Design the sides and back of a −80 °C sample chamber, 900 mm wide, 660 deep and 1,310 high inside, 1,500 a year; top and bottom sheets lie on its edges, a plastic frame meets the front edge 3 mm behind the sealing face, and a 10 mm cold tube and foam surround it. From centre, sealing face and mid-height, four rails carrying 171 kg (three shelves of 7 kg with 50 kg on each) take M5 screws at heights 567.9 and −583.7 (back, ±393 across; each side, 100 deep); M4 screws hold hinges (right, 29 deep, heights 581, 570, 61, 50, −75, −86, −595, −606) and catches (left, 41.5 deep, ±310, ±346). Lead ways of 28 mm pass the back (391 across, 620 high) and right side (560 deep, −596), a 10 mm probe way the right side (500, 220), and air enters from an 86 × 26 mm cup behind the back (347, −619); ethanol is used for cleaning.

Sides and back are one sheet, so the chamber has no upright seam in the rear corners. The sheet is 1 mm stainless 304, which stays tough at −80 °C and takes ethanol. It is laser-cut with all its holes and folded twice.

The corners have a 12 mm inside radius. A cloth gets into them, and the cold tube outside can follow the wall in a bend of about 18 mm radius.

Eight 6 mm holes clear the rails' M5 screws, whose nuts are welded on behind. With the load shared evenly, each screw carries 171 × 9.81/8 ≈ 210 N, or 210/(5 × 1) ≈ 42 MPa on the sheet if it bears on the hole's edge. Twelve 5.4 mm holes take clinched M4 nuts, since 1 mm of steel is too thin to tap.

Air comes in through four 5 mm holes, 20 mm apart. If ice closes one, three stay open. The front edge is plain and butts against the frame.

CAD program (build123d, mm):

```python
"""Liner. The origin is the middle of the back's outer face, 661 mm behind the sealing face; x runs to the right, y up and z to the front."""

from build123d import *

WIDTH = 1110
CAB_H = 1520
WALL, LINER_D, LINER_R = 105, 660, 12
OPEN_W, OPEN_H = WIDTH - 2 * WALL, CAB_H - 2 * WALL
SKIN = 1
FRAME_T = 3
PORT_D = 28
REAR_PORT = (391, 620)
SIDE_PORT = (560, -596)  # second access port, low in the right wall
RELIEF, RELIEF_PITCH = (347, -619), 20
PROBE = (500, 220)
CONDUIT = (12, 10)
THIN = 1.2  # shelves, rails and clips
SLOT_PITCH, SLOTS, SLOT = 23.5, 48, (24, 2.5)
SHELF_Z = [5 + 14 * SLOT_PITCH * k for k in (1, 0, -1)]
RAIL_X = 393
RAIL_Y = 100
RAIL_Z = SHELF_Z[1] - 2 * THIN + SLOT[1] / 2 - SLOT_PITCH / 2
RAIL_SCREW = SLOT_PITCH * (SLOTS + 1) / 2
INNER_T = 20
INNER_Y = 13
INNER_Z = 328
KNUCKLE = 9
FLAG_Z = 260
FLAG_HOLES = (7, 18)
FLAG_WALL = 17
INNER_AXIS = (OPEN_W / 2 - KNUCKLE / 2, INNER_Y - 1)
PULL_T = 1.5
CATCH_SCREW = 18
CATCH_Y = INNER_Y + INNER_T + PULL_T
X, Y, Z, BOTH = Vector(1, 0, 0), Vector(0, 1, 0), Vector(0, 0, 1), (-1, 1)
CUT = Mode.SUBTRACT


def at(point, way=Z):
    """A place whose z points along way, with its y up if way is level."""
    return Location(Plane(point, x_dir=X if abs(way.Z) > 0.9 else Z.cross(way), z_dir=way))


def rod(d, z0, z1, places=((0, 0),), mode=Mode.ADD):
    with Locations(*places), Locations((0, 0, (z0 + z1) / 2)):
        Cylinder(d / 2, abs(z1 - z0), mode=mode)


def pierce(d, places, reach=4):
    rod(d, -reach, reach, places, CUT)


def bent(points, t, y0, y1, r=None):
    """Sheet bent to a section in x, z: the points follow one face, the metal lies to their left."""
    p = [Vector(*q) for q in points]
    n = [Z.cross(b - a).normalized() for a, b in zip(p, p[1:])]
    q = [c + (a + b) * (t / (1 + a.dot(b))) for c, a, b in zip(p, n[:1] + n, n + n[-1:])]
    with BuildPart() as sheet:
        with BuildSketch(Plane.XZ.offset(-y0)) as section:
            Polygon(*p, *q[::-1], align=None)
            for k in range(1, len(p) - 1):
                outside, inside = (p[k], q[k]) if n[k - 1].cross(n[k]).Z > 0 else (q[k], p[k])
                fillet(section.vertices().sort_by_distance(inside)[0], r or t)
                fillet(section.vertices().sort_by_distance(outside)[0], (r or t) + t)
        extrude(amount=y1 - y0, dir=Y)
    return sheet.part


RAILS = [*[at((s * RAIL_X, LINER_D, RAIL_Z), -Y) for s in BOTH], *[at((s * OPEN_W / 2, RAIL_Y, RAIL_Z), -X * s) for s in BOTH]]
RAIL_FIXINGS = [rail * Pos(0, s * RAIL_SCREW) for rail in RAILS for s in BOTH]
FLAGS = [s * INNER_Z + k * FLAG_Z for s in (1, -1) for k in BOTH]
FLAG_FIXINGS = [at((OPEN_W / 2, INNER_AXIS[1] + FLAG_WALL, z - dz), -X) for z in FLAGS for dz in FLAG_HOLES]
CATCHES = [at((-OPEN_W / 2, CATCH_Y + 7, s * INNER_Z), X) for s in (1, -1)]
CATCH_FIXINGS = [catch * Pos(0, s * CATCH_SCREW) for catch in CATCHES for s in BOTH]
REAR_SLEEVE, SIDE_SLEEVE = at((REAR_PORT[0], LINER_D + SKIN, REAR_PORT[1]), Y), at((OPEN_W / 2 + SKIN, *SIDE_PORT), X)
PROBE_AT = at((OPEN_W / 2, *PROBE), -X)
LINER = at((0, LINER_D + SKIN, 0), -Y)

half, deep = OPEN_W / 2 + SKIN, LINER_D + SKIN - FRAME_T
with BuildPart() as liner:
    add(bent([(-half, deep), (-half, 0), (half, 0), (half, deep)], SKIN, -OPEN_H / 2, OPEN_H / 2, LINER_R))
    pierce(6, [LINER.inverse() * p for p in RAIL_FIXINGS])
    pierce(5.4, [LINER.inverse() * p for p in FLAG_FIXINGS + CATCH_FIXINGS])
    pierce(PORT_D, [LINER.inverse() * p for p in (REAR_SLEEVE, SIDE_SLEEVE)])
    pierce(CONDUIT[1], [LINER.inverse() * PROBE_AT])
    pierce(5, [(RELIEF[0] + (k - 1.5) * RELIEF_PITCH, RELIEF[1]) for k in range(4)])

result = liner.part
```
